A vertical robot shaft passes through a fixed cup. If the shaft falls, a steel collar on it comes down into the cup and must land softly. The cup also catches splash, which must not run on down the shaft. One piece should do both. The datum is its seat in the cup.

1. The seat is 37.1 mm in diameter, in a recess 1 mm deep. Above that the cup is 44 mm wide. The shaft leaves through a 21.5 mm hole in the seat. The piece is glued in, and the bond must also seal.
2. The shaft is 20 mm in diameter, with four straight ball tracks 0.6 mm deep and a helical one. It slides at 1.1 m/s, and turns.
3. The collar is 41 mm in diameter. It must first touch at 10.5 mm above the seat.
4. The fall brings 16 J. The force must stay near 11 kN.
5. Water leaves through a port at the cup's floor, outside the piece.
6. Oil and grease are present.
7. 1,200 are needed each year.

Oil, wear and a hard blow point to nitrile rubber, here at 90 Shore A. The body is a ring, 37 mm outside, 22.5 mm inside and 10.5 mm high. I estimate that it gives 4 mm under 11 kN, which is to be tested.

Rubber keeps its volume, so it needs somewhere to go. Pressed to 6.5 mm, the ring's roughly 7,000 mm³ needs about 1,080 mm² of plan area. Between shaft and cup there are 1,206 mm², but only 767 mm² in the recess, which takes up the lowest 1 mm. That makes room for about 7,400 mm³, so it does not jam solid.

At the top a thin lip reaches inward to 19.4 mm, a 0.6 mm squeeze on the shaft. It is 0.8 mm thick at its edge and thickens toward the ring, so it follows the shaft without much drag. The top falls 0.5 mm outward and sheds the water toward the port. The lip cannot reach the bottom of the ball tracks, so a film gets past it there. That much does run on down the shaft, and this piece alone cannot stop it. The wipers of the nut under the cup must scrape it off, and a groove in the cup's underside must let it out.

The ring is glued down all round its seat, with a glue that withstands oil. Otherwise the lip's drag would lift it as the shaft rises, and water would creep under it to the hole.

It is pressed in a mould that parts on the seat. The mould also closes at the lip's bore, so the flash there is trimmed off.

The part in FreeCAD (millimetres):

```python
"""Buffer in the cup. Also the dam of the cup's drain: its lip wipes the shaft, and its top sheds the water outward."""

import FreeCAD as App
import Part
from FreeCAD import Vector

SHAFT_D = 20
BUFFER_GRIP = 0.6
CAP_BUFFER_D, CAP_BUFFER_H, CAP_BUFFER_BORE, CAP_BUFFER_FALL, WIPER_LIP = 37, 10.5, 22.5, 0.5, (0.8, 2)  # 90 Shore A


def section(points):
    """The half section of a turned piece, from (diameter, z) corners."""
    outline = [Vector(d / 2, 0, z) for d, z in points]
    return Part.Face(Part.makePolygon(outline + outline[:1]))


def turned(points):
    return section(points).revolve(Vector(0, 0, 0), Vector(0, 0, 1), 360)


lip = SHAFT_D - BUFFER_GRIP
buffer = turned([(CAP_BUFFER_BORE, 0), (CAP_BUFFER_D, 0), (CAP_BUFFER_D - 0.4, CAP_BUFFER_H - CAP_BUFFER_FALL), (CAP_BUFFER_BORE, CAP_BUFFER_H), (lip, CAP_BUFFER_H),
    (lip, CAP_BUFFER_H - WIPER_LIP[0]), (CAP_BUFFER_BORE - 0.3, CAP_BUFFER_H - WIPER_LIP[1])])

result = buffer
Part.show(result)
```
